On a pole-mounted disconnector, one horizontal shaft of 28 mm turns 70° and lifts three blades, each through an insulated push rod, and this part joins the shaft to one rod. The rod's 8 mm pin lies 89 mm from the shaft's axis, in a fork with a slot 6.4 mm wide whose floor is 20 mm from the pin, and the part has to be slid up to 600 mm along the shaft to its place before it is fixed there for good. If one blade sticks while a man hangs on the hookstick, that rod takes it all, 750 N x 281 mm / 89 mm = 2.4 kN; the parts stand in salt rain at -25 to +40 °C, and 4,500 are needed a year.

A flat lever is all this needs, since the push rod pulls and pushes in one plane. I cut it by laser from 6 mm mild steel, which leaves 0.26 mm of play in the fork once each face carries its 0.07 mm of zinc, and ream the pin's hole to 8 mm.

The shaft's hole is 28.2 mm, so the lever slides along the bar and is then welded. A hub of 20 mm radius leaves a ring of almost 6 mm for that weld. The pin's end has a radius of 11 mm: 7 mm of steel round the pin, and still clear of the slot's floor at 20 mm.

Straight tangents join the two ends, so the lever is deepest where it bends most. Beside the hub it is 36 mm high, and a stuck blade gives 2,400 N x 69 mm / 1,300 mm³ = 127 MPa, about half of what S235 bears. Shaft and levers are galvanised together after welding, which also covers the weld against salt. I ream the pin's hole only after that, since some 0.07 mm of zinc on its wall would leave 7.86 mm, too tight for the pin; the bared wall is greased as the pin goes in.

The part in CadQuery (millimetres):

```python
"""Rod crank."""

from math import acos, cos, sin
import cadquery as cq

CLEVIS_PIN_D = 8
MAIN_SHAFT_D = 28
CRANK_T = 6
ROD_CRANK = 89

length = ROD_CRANK
t = CRANK_T
radii = (20, 11)
bores = (MAIN_SHAFT_D + 0.2, CLEVIS_PIN_D)

# A lever's outline: round bosses, joined by tangents.
flare = acos((radii[0] - radii[1]) / length)
heel = (radii[0] * cos(flare), radii[0] * sin(flare))
toe = (length + radii[1] * cos(flare), radii[1] * sin(flare))

result = (
    cq.Workplane("XY")
    .moveTo(*heel)
    .threePointArc((-radii[0], 0), (heel[0], -heel[1]))
    .lineTo(toe[0], -toe[1])
    .threePointArc((length + radii[1], 0), toe)
    .close()
    .moveTo(0, 0)
    .circle(bores[0] / 2)
    .moveTo(length, 0)
    .circle(bores[1] / 2)
    .extrude(t)
)
```
